In a walking toy, one shaft joins a clutch hub to two plastic cranks, one for each leg. All three will be moulded to whatever section you choose, and must not turn on it.

From the middle of the shaft, the same on both sides:

- the hub's sleeve reaches to 5.9 mm and is 5.3 across outside;
- each crank runs in the gear case, with the middle of that bearing at 7.1;
- the leg loads the crank at 11.5;
- the crank's outer face is at 13.4, and the shaft must not come through.

The clutch lets go at about 40 mN m. With a crank throw of 2 mm, that puts 20 N across the shaft at mid-stroke. Speed is 96 rpm, in grease, indoors. The cranks are pressed on by hand. The toy sells 100,000 a year with one shaft each.

The shaft has to turn three plastic parts without slipping, so the section matters more than the steel's strength. I choose a hexagon, 3 mm across flats. It grips on six flats and needs no key or knurl.

Bending is 20 N x 4.4 mm = 88 N mm, which gives about 31 MPa in this section, low for steel. In a crank, 40 mN m presses on the flats with about 3 MPa, which moulded plastic bears. A larger hexagon would thin the hub: at its corners the 5.3 mm sleeve has less than 0.9 mm of wall left.

The length is 24.8 mm. Each end lies 12.4 from the middle, past the point where the leg loads the crank, and leaves a 1 mm floor in the crank to stop on.

At this volume it is cold-headed from wire in low-carbon steel. The die forms the hexagon and a chamfer of about 0.5 mm at each end, which leads it into the sockets. Zinc plating keeps rust off.

The model, in CadQuery:

```python
"""Crankshaft."""

import math
import cadquery as cq

LEAD_IN = 0.3  # chamfer of the shaft's ends at the middle of a flat; about 0.5 at the corners
SHAFT_AF = 3
SHAFT_HALF = 12.4


def shaft_profile():
    """(radius, x) round the hexagon's corners, with a chamfer at each end."""
    corner, end = SHAFT_AF / math.sqrt(3), SHAFT_AF / 2 - LEAD_IN
    ends = [(0, SHAFT_HALF), (end, SHAFT_HALF), (corner + 0.01, SHAFT_HALF - corner + end)]
    return [*((r, -x) for r, x in ends), *reversed(ends)]


turned = cq.Workplane("YX").polyline(shaft_profile()).close().revolve(360, (0, 0, 0), (0, 1, 0))

shaft = (
    cq.Workplane("YZ")
    .polygon(6, 2 * SHAFT_AF / math.sqrt(3))
    .extrude(SHAFT_HALF, both=True)
    .intersect(turned)
)

result = shaft
```
